Something has to hold a drone's propeller shaft down in its bearings. The shaft is 15 mm thick and hangs in two 6802 bearings. A spacer stands between their inner rings, and the upper ring bears on a collar of the shaft. The shaft's lower end stops 0.5 mm short of the lower inner ring's face and has an M4 thread 9 mm deep.

Your piece closes that end. It must clamp the inner ring, which is 17.9 mm across, without touching the outer ring, which starts at 18.4 mm. Taking the ring's face as zero, a fixed plate with a 22 mm bore surrounds the space further down, and a fixed wall closes it 5.6 mm below.

The propeller pulls up with 42 N at up to 2,500 rpm. We build 160 motors a year.

The piece spins in a closed pocket, so it should be short, round and smooth. I make it a disc of 17 mm, which covers the inner ring from 15 mm outward and stays 0.7 mm clear of the outer ring. It is 3.2 mm thick. A countersunk M4 screw lies flush in it, which leaves 2.4 mm to the wall below.

The 90° sink is 8.96 mm wide and 2.2 mm deep, with about 1 mm of 4.5 mm hole under it. The shaft's end stands back 0.5 mm, so the screw pulls the disc onto the ring and not onto the shaft. Its thread gets threadlocker, because a screw that works loose here can let the propeller go.

The rotor's 42 N on the 50 mm² ring face is under 1 MPa; the screw's clamp is the larger load. I turn it from 7075-T6 bar for a hard seat under the head, and anodise it.

The model, in CadQuery:

```python
"""Shaft retainer. Clamps both inner rings and their spacer against the shaft's collar, and takes the thrust.

z = 0 is the lower face, with the sink; the upper face, at z = RETAINER_H, lies on the inner ring.
"""

import cadquery as cq

CLEAR_M4 = 4.5
COLLAR_D = 17
RETAINER_H = 3.2
RETAINER_SINK = 8.96


def turned(profile):
    """The round piece with the half section (radius, z)."""
    return cq.Workplane("XZ").polyline(profile).close().revolve(360, (0, 0), (0, 1))


retainer = turned(
    [
        (RETAINER_SINK / 2, 0),
        (COLLAR_D / 2, 0),
        (COLLAR_D / 2, RETAINER_H),
        (CLEAR_M4 / 2, RETAINER_H),
        (CLEAR_M4 / 2, (RETAINER_SINK - CLEAR_M4) / 2),
    ]
)

result = retainer
```
